An inductive sensor must report when a gripper jaw reaches a chosen place in its 6 mm stroke. Design the target that it sees. Depth counts inward from the jaw's outer face, height from the adjusting bolt's axis.

- Pocket: 13 deep and 8.2 wide, round above the axis (radius 4.1), with lower corners of radius 1.6 that run down towards −3; a 6.6 slot takes away the flat between them and opens at the steel sole, −3.6.
- Running space under the jaw: 8 wide with round inner ends, to −4.2, and to −6 from depth 12 outward.
- Sensor: looks up from −5.85, at depth 3.2 with the jaw closed; range 1.5 on steel, less on other metals.
- Bolt: M3, head 5.5 × 2, which must not stand out of the jaw. It screws into an insert 4.5 across that stands 2.5 out of the pocket's end. A 6 mm spring pushes the target outward.
- Adjustment 4.5 inward; M3 set screws at depth 4.8 lock it from both sides, tightened to 0.05 N m.
- 2,000 a year.

The sensor should see one short feature and nothing else. So the block carries a cam 3.5 mm long that reaches down to −5.6, 0.25 mm from the sensor. The steel sole is then over 2.2 mm away, out of range. Aluminium and the cam's small size shorten the sensor's range, so switching at 0.25 mm is still to be tested.

The cam lies 2.2 to 5.7 mm behind the block's outer face. Flush with the jaw, it covers the sensor for the first 2.5 mm of stroke; 4.5 mm further in, for the last 2.5 mm. Between those settings one of its edges can mark any place.

The block is 8 mm long, so with 4.5 mm of adjustment it still fits the 13 mm pocket. Its straight sides and lower corners, and the tongue in the slot, keep it from turning. A 3.5 mm counterbore hides the bolt's head, and a 3 mm cup at the back holds the spring and clears the insert. The walls beside the counterbore are only 1 mm thick, so the set screws must not be tightened further than stated. It is milled on the end of square bar, faced to length and tumbled.

CAD program (OpenSCAD, mm):

```openscad
// Adjusting block. The origin is on the bolt's axis at the block's back face; z points out of the jaw, y up.

$fn = 96;
eps = 0.001;

EDGE = 0.3;
BLOCK_W = 8;
BLOCK_UNDER = 2.9;
BLOCK_CORNER_R = 1.5;
TONGUE_W = 6;
TONGUE_UNDER = 3.9;
TONGUE_ROOT_R = 0.8;
CAM_L = 3.5;
CAM_SET_BACK = 2.2;
CAM_UNDER = 5.6;  // 0.25 under it, a sensor of range 1.5 has the steel sole 2.3 away
BLOCK_SINK_D = 6;
BLOCK_SINK_L = 3.5;
BLOCK_L = 8;
BLOCK_CUP_D = 6.4;
BLOCK_CUP_L = 3;  // the cup holds the spring
SCREW_HOLE_D = 3.4;

// Centres of the block's lower corner and of the fillet at the tongue's root
corner = [BLOCK_W / 2 - BLOCK_CORNER_R, BLOCK_CORNER_R - BLOCK_UNDER];
root_x = TONGUE_W / 2 + TONGUE_ROOT_R;
root = [root_x, corner.y - sqrt(pow(BLOCK_CORNER_R + TONGUE_ROOT_R, 2) - pow(root_x - corner.x, 2))];

module block_outline() {
    hull() {
        intersection() {
            circle(d = BLOCK_W);
            translate([-BLOCK_W / 2, 0]) square([BLOCK_W, BLOCK_W / 2]);
        }
        for (side = [-1, 1])
            translate([side * corner.x, corner.y]) circle(BLOCK_CORNER_R);
    }
}

module tongue_outline() {
    translate([-TONGUE_W / 2, -TONGUE_UNDER]) square([TONGUE_W, TONGUE_UNDER]);
}

// Extrudes a convex outline, chamfered at the back face
module chamfered_extrude() {
    hull() {
        linear_extrude(eps) offset(delta = -EDGE) children();
        translate([0, 0, EDGE]) linear_extrude(BLOCK_L - EDGE) children();
    }
}

// Fillet between the block's corner and the tongue, with its chamfer
module tongue_root() {
    difference() {
        linear_extrude(BLOCK_L) polygon([corner, [corner.x, root.y], root]);
        translate([root.x, root.y, -eps]) {
            cylinder(r = TONGUE_ROOT_R, h = BLOCK_L + 2 * eps);
            cylinder(r1 = TONGUE_ROOT_R + EDGE + eps, r2 = TONGUE_ROOT_R, h = EDGE + eps);
        }
    }
}

difference() {
    union() {
        chamfered_extrude() block_outline();
        chamfered_extrude() tongue_outline();
        tongue_root();
        mirror([1, 0, 0]) tongue_root();
        translate([-TONGUE_W / 2, -CAM_UNDER, BLOCK_L - CAM_SET_BACK - CAM_L])
            cube([TONGUE_W, CAM_UNDER, CAM_L]);
    }

    // Sink for the screw's head
    translate([0, 0, BLOCK_L - BLOCK_SINK_L])
        cylinder(d = BLOCK_SINK_D, h = BLOCK_SINK_L + eps);
    translate([0, 0, BLOCK_L - EDGE])
        cylinder(r1 = BLOCK_SINK_D / 2, r2 = BLOCK_SINK_D / 2 + EDGE + eps, h = EDGE + eps);

    // Screw hole
    translate([0, 0, -eps]) cylinder(d = SCREW_HOLE_D, h = BLOCK_L + 2 * eps);

    // Spring cup
    translate([0, 0, -eps]) cylinder(d = BLOCK_CUP_D, h = BLOCK_CUP_L + eps);
}
```
